Each drive wheel of a robotic mower has a gearmotor inside a sealed case. This part joins the gearmotor to the case's side and carries the shaft's outer bearing and seal. Datum: the gearbox's mounting face, z 0 on the shaft's axis, z toward the wheel, mm.

- Gearbox: 44 across from z -5 to 0, a nose 23.9 across to z 2, four M3 screws on a 37 circle at 45°, each with an O-ring under its head to keep water out of the case.
- Case: gasket 67 × 52 against z -5, screws of 3.9 at ±26, ±17.
- Shaft 12; bearing 24 × 6 from z 2, held by the gearbox's nose; lip seal 22 × 7 outside it.
- The wheel's hub starts at z 19.8.
- Loads: 100 N across the shaft at z 29.8, and 4.5 N m of drive torque.
- Splashed with water and grass.
- Two in each mower, 60,000 a year.

The wheel's load acts 35 mm outside the gasket's face, so 100 N tilts the flange with 3.5 N m. The torque adds 4.5 / 0.0185 / 4 = 61 N at each gearbox screw. PA6-GF30 carries that and moulds in one piece, which avoids machining a casting all over.

A 3.5 mm plate lies on the gasket. A cup in its middle takes the gearbox with at least 0.15 mm of room all round. The gearbox's nose centres it, with 0.05 mm all round in the mouth of the bearing's seat, and a tube 30 mm across, braced by four ribs, holds the bearing and the seal. The tube ends at z 17, which leaves 2.8 mm to the wheel's hub.

The bearing goes in from the gearbox side and the seal from the wheel side, with a lip 1.5 mm thick between them. The core forms one seat and the cavity the other, so a two-plate mould is enough. Moulding alone does not hold a bearing's fit, so that one seat is bored afterwards. The gate is on the plate's edge, away from the gasket.

CAD program (CadQuery, mm):

```python
"""Motor flange."""

import cadquery as cq

WALL = 3.5
DRAFT = 1.5
CASE = (3.9, 3.1, 4.4, 8.5)
FLANGE = (67, 52)
FLANGE_SCREWS = (52, 34)
ADAPTER_D = 44
ADAPTER_THICK = 5
ADAPTER_PCD = 37
BEARING = (24, 6)
SEAL = (22, 7)
BEARING_AT = 2
SEAL_AT = 9.5

back, nose, bearing_end = -ADAPTER_THICK, SEAL_AT + SEAL[1] + 0.5, BEARING_AT + BEARING[1]

# Drafted plate, adapter housing and bearing boss
plate = cq.Sketch().rect(*FLANGE).vertices().fillet(7)
flange = cq.Workplane("XY", origin=(0, 0, back)).placeSketch(plate).extrude(WALL, taper=DRAFT)
housing = cq.Workplane("XY", origin=(0, 0, back + 1)).circle(ADAPTER_D / 2 + 3).extrude(WALL - back - 1, taper=2)
boss = cq.Workplane("XY", origin=(0, 0, WALL - 1)).circle(BEARING[0] / 2 + 3).extrude(nose - WALL + 1, taper=2)

# Four webs between radius 13.5 and 23
ribs = (
    cq.Workplane("XY", origin=(0, 0, WALL - 1))
    .polarArray((13.5 + 23) / 2, 0, 360, 4)
    .rect(23 - 13.5, 2.2)
    .extrude(11 - WALL + 1, taper=1)
)

# Adapter recess, bearing seat and seal seat
bore = (
    cq.Workplane("XZ")
    .polyline([
        (0, back - 1),
        (ADAPTER_D / 2 + 0.3, back - 1),
        (ADAPTER_D / 2 + 0.15, 0),
        (BEARING[0] / 2 + 0.5, 0),
        (BEARING[0] / 2, 0.8),
        (BEARING[0] / 2, bearing_end),
        (10.3, bearing_end),
        (10.3, SEAL_AT),
        (SEAL[0] / 2, SEAL_AT),
        (SEAL[0] / 2, nose - 0.8),
        (SEAL[0] / 2 + 0.3, nose),
        (0, nose),
    ])
    .close()
    .revolve(360, (0, 0, 0), (0, 1, 0))
)

flange = flange.union(housing).union(boss).union(ribs).cut(bore)

# Flange screws and adapter screws
top = cq.Workplane("XY", origin=(0, 0, WALL + 1))
flange = flange.copyWorkplane(top).rarray(*FLANGE_SCREWS, 2, 2).hole(CASE[2])
flange = flange.copyWorkplane(top).polarArray(ADAPTER_PCD / 2, 45, 360, 4).hole(3.4)

result = flange
```
